- Covers the screw in the middle of a toy drone's propeller and finishes the hub.
- Datum: the hub's upper shoulder, z = 0, about 10.9 mm across.
- Seat: a round boss, 8.6 mm in diameter and 2.2 mm high, with a 0.3 mm chamfer.
- Inside it must clear a 6 mm boss up to z = 4.7 and a 3.2 mm screw head up to z = 6.1.
- Turns with the propeller at up to 5,700 rpm and must stay on.
- The user takes it off by hand to change a propeller, perhaps ten times in its life.
- If the drone lands upside down, it may stand on this part with its full 1.3 N.
- 800,000 a year, so pennies matter.

A part that comes off by hand, yet stays on at 5,700 rpm, needs a grip that doesn't depend on a perfect bore. The bore is 8.56 mm on an 8.6 mm seat, almost size to size. Four crush ribs, 8.4 mm across, do the holding and still grip if the bore comes out wide. How well they hold after ten removals is to be tested.

The outside is a smooth cone with a round tip, 10.6 mm across and 10 mm high. It gives fingers something to pull and has no edge to catch.

The hollow follows the outside, with walls of about 0.8 to 1 mm. Its crown is at 9.1 mm, 3 mm over the screw head, so a push on the tip goes into the hub's shoulder and not into the screw.

It is injection moulded in PP, which gives a little over the seat. Mould parting and gate lie at the rim, and a small lead-in there starts it straight.

The model, in CadQuery:

```python
"""Propeller cap."""

import cadquery as cq

GRIP = 0.04
RIB_GRIP = 0.2
CAP_SEAT_D, CAP_SEAT_H, CAP_D, CAP_H = 8.6, 2.2, 10.6, 10

bore, seat, crown = (CAP_SEAT_D - GRIP) / 2, CAP_SEAT_H + 0.2, CAP_H - 0.9
cap = (
    cq.Workplane("XZ")
    .moveTo(CAP_D / 2, 0)
    .bezier([(CAP_D / 2 - 0.1, 0.6 * CAP_H), (0.3 * CAP_D, CAP_H), (0, CAP_H)], includeCurrent=True)
    .lineTo(0, crown)
    .bezier([(0.22 * CAP_D, crown), (bore - 0.5, 0.65 * CAP_H), (bore, seat)], includeCurrent=True)
    .lineTo(bore, 0.3)
    .lineTo(bore + 0.15, 0)
    .close()
    .revolve(360, (0, 0), (0, 1))
)

# crush ribs, which still grip where the bore comes out wide
rib_in, rib_out = (CAP_SEAT_D - RIB_GRIP) / 2, bore + 0.1
ribs = (
    cq.Workplane("XY", origin=(0, 0, 0.35))
    .polarArray((rib_in + rib_out) / 2, 45, 360, 4)
    .rect(rib_out - rib_in, 0.7)
    .extrude(seat + 1.5 - 0.35)
)

result = cap.union(ribs)
```
